Two battery packs slide side by side onto a tray in the tail of an electric aircraft. This part closes the tray behind them and comes off at every battery change.

Datum: the tray's top face at the packs' rear ends, on the centre line. The tray runs on 32 mm behind the packs and is 330 mm wide at its end. It has M6 nuts 20 mm behind the packs, at 50 and 148 mm to each side. Your part carries two guide pins that point forward into the packs. They stand 18 mm above the tray, 126 mm to each side, each on an M6 screw from behind. Each pack's air opening starts 46 mm up and must stay clear.

A pack weighs 23 kg and is 178 mm wide, centred on its pin. Allow for 2 g backward. Twenty are needed a year.

The packs bear backward on an upright face, so a plain angle is enough. I cut it from 3 mm 5052-H32 and fold it once. Both legs are 32 mm. The flat one covers the tray's tail, and the upright one ends 14 mm below the air openings.

At 2 g a pack pushes with 23 x 9.81 x 2 = 451 N. Even if it all acts at the upright's top edge, it bends the fold with 451 x 0.032 = 14.4 N m. Over the 128 mm of gate behind each pack that is 75 MPa, about 40 % of the sheet's yield.

One part 330 mm wide serves both packs, so a change means four screws and one piece to put down. All six holes are 6.6 mm. That leaves some play to line the pins up with the packs before the screws are tightened.

The model, in OpenSCAD:

```openscad
// Gate. x runs backward and z up; the brief's datum lies at x = 815, y = 0, z = 0.

$fn = 96;
eps = 0.01;

SIDES = [-1, 1];
CLEAR_6 = 6.6;  // clearance hole for an M6 screw

PACK = [360, 178, 200];
PACK_X = 635;
PACK_Y = 126;
PIN_Z = 18;
PACK_BACK = PACK_X + PACK[0] / 2;
GATE_T = 3;
GATE_LEG = 32;
GATE_Y = 165;
GATE_SCREWS = [for (y = [50, 148], side = SIDES) [PACK_BACK + 20, side * y]];

// A square from the origin with its corner there rounded.
module rounded_corner(size, radius) {
    hull() {
        translate([radius, radius]) circle(radius);
        translate([radius, 0]) square([size - radius, size]);
        translate([0, radius]) square([size, size - radius]);
    }
}

// The section of a sheet folded into two equal legs, with inner bend radius t.
module folded(leg, t) {
    difference() {
        rounded_corner(leg, 2 * t);
        translate([t, t]) rounded_corner(leg, t);
    }
}

module gate() {
    difference() {
        translate([PACK_BACK, 0, 0])
            rotate([90, 0, 0])
                linear_extrude(2 * GATE_Y, center = true)
                    folded(GATE_LEG, GATE_T);

        // Screw holes in the foot
        for (p = GATE_SCREWS)
            translate([p[0], p[1], -eps])
                cylinder(d = CLEAR_6, h = GATE_T + 2 * eps);

        // Pin holes in the upright leg
        for (side = SIDES)
            translate([PACK_BACK - eps, side * PACK_Y, PIN_Z])
                rotate([0, 90, 0])
                    cylinder(d = CLEAR_6, h = GATE_T + 2 * eps);
    }
}

gate();
```
